- Closes the lower tail of a sprayer's body, between two reel frames, and holds a sensor that looks backward.
- Datum: top of the deck, centre line, and the body's rear face.
- Frames: inner faces 172 mm to each side of the centre line.
- Deck: M6 bolt holes 72 mm ahead of the rear face, 110 mm to each side.
- Sensor: M18 barrel with two nuts, 60 mm to one side and 40 mm above the deck.
- A hose guide reaches out through the rear face and sweeps across it from 180 mm above the deck upward. Its lower part stays inside, 10 mm ahead of that face.
- Crop chemicals, wash-down, the odd knock from leaves and hose.
- Yearly need: 40.

Spray lands here daily, so the plate is bare stainless 304 with no coating to chip. At 1.5 mm it is a cover, not a structural part; the frames beside it carry the loads.

One fold makes an L. The upright is 150 mm high, which closes the tail and stays 30 mm under the guide's sweep. The foot runs 87 mm forward, 15 mm past the two deck bolts. At 340 mm wide it drops between the frames with 2 mm free at each side, so it needs no fitting.

An 18.5 mm hole takes the M18 sensor, clamped by its own nuts. At 40 mm above the deck it sits close to the fold, where the sheet is stiffest and the sensor's aim changes least. Laser cutting and one bend make the whole part.

The part in build123d (millimetres):

```python
"""Tail plate."""

import math
from functools import cache
from build123d import *

SKIN = 1.5
CLEAR = {3: 3.4, 4: 4.5, 5: 5.5, 6: 6.6, 8: 9, 10: 11, 12: 13.5, 16: 17.5}
SONAR_HOLE = 18.5
SUPPORT = 172  # inner faces of the two supports
DECK_Z = 285
TAIL_SONAR_AT = (60, 325)
BODY_X = (-245, 850)
TAIL_TOP, TAIL_FEET = 435, ((-173, -110), (-173, 110))
FAR = 3500  # further than any piece reaches


def bend_radius(t):
    return math.ceil(2.5 * t) / 2


def folded(plane, t, *corners):
    """The section of a sheet t thick that follows the corners; the metal lies to their left."""
    line = [Vector(c) for c in corners]
    ways = [(b - a).normalized() for a, b in zip(line, line[1:])]
    lefts = [Vector(-w.Y, w.X) for w in (ways[0], *ways, ways[-1])]
    other = [p + (a + b) * (t / (1 + a.dot(b))) for p, a, b in zip(line, lefts, lefts[1:])]
    with BuildSketch(plane, mode=Mode.PRIVATE) as section:
        Polygon(*line, *other[::-1], align=None)
        for p, q, a, b in zip(line[1:], other[1:], ways, ways[1:]):
            outer, inner = (p, q) if a.cross(b).Z > 0 else (q, p)
            fillet(section.vertices().sort_by_distance(inner)[0], bend_radius(t))
            fillet(section.vertices().sort_by_distance(outer)[0], bend_radius(t) + t)
    return section.sketch


def flat(z=0):
    return Plane.XY.offset(z)


def across(x=0):
    """The plane of y and z at x; it extrudes toward +x."""
    return Plane.YZ.offset(x)


def facing(y=0):
    """The plane of x and z at y; it extrudes toward -y."""
    return Plane.XZ.offset(-y)


def holes(plane, d, points, depth=FAR):
    """Holes at the points of a plane: right through, or depth to each side of it."""
    with Locations(*[plane.location * Pos(*p) for p in points]):
        Hole(d / 2, depth)


@cache
def make_tail_plate():
    """Closes the body below the hose guide. Origin on top of the deck, on the centre line, 245 ahead of the body's rear face; x runs forward."""
    with BuildPart() as plate:
        extrude(folded(facing(), SKIN, (BODY_X[0], TAIL_TOP - DECK_Z), (BODY_X[0], 0), (TAIL_FEET[0][0] + 15, 0)), SUPPORT - 2, both=True)
        holes(flat(), CLEAR[6], TAIL_FEET, 2 * SKIN)
        holes(across(BODY_X[0]), SONAR_HOLE, [(TAIL_SONAR_AT[0], TAIL_SONAR_AT[1] - DECK_Z)], 2 * SKIN)
    return plate.part


result = make_tail_plate()
```
